The splicer's display needs a clear window in front of it. Dimensions are from the middle of the picture, which is 62.6 wide and 83.5 high.

The monitor's front has a ledge round the picture, with an opening of the same size, and the window lies on it. The display's face is 1.3 mm behind the ledge's front. A rim stands 2.3 above the ledge, and the window should not rise past it. Key columns begin 43.3 to each side; the monitor ends 48.7 below the middle, and its hinge begins 51.4 above. A thumb may press with 20 N in the centre and must not reach the display. We build 1,200 a year for outdoor use.

Stiffness decides the thickness. Over the 62.6 x 83.5 opening, a 2 mm acrylic sheet pressed with 20 N in the middle gives about 0.0144 x 20 x 62.6² / 2,300 = 0.5 mm. The display is 1.3 away. A 1 mm sheet would bend eight times as far and touch it.

At 2 mm the face also lies 0.3 below the rim, which protects it when the monitor is laid face down.

The window is 78 wide and 93.8 high with 4.5 mm corners. That leaves 7.7 on the ledge at each side, 6.5 above and 3.8 below the picture for bonding, and stays clear of the keys.

Acrylic is clear and light, and a laser cuts it with a clean edge. A flat plate with no holes needs no tool of its own.

The model, in CadQuery:

```python
"""Screen window. y runs up from the monitor's hinge axis, which lies 60.75 above the middle of the picture; z runs outward from the ledge."""

import cadquery as cq

GLASS = (39, -106.3, -12.5)
GLASS_T = 2

x, low, top = GLASS

result = (
    cq.Workplane("XY", origin=(0, (low + top) / 2, 0))
    .rect(2 * x, top - low)
    .extrude(GLASS_T)
    .edges("|Z")
    .fillet(4.5)
)
```
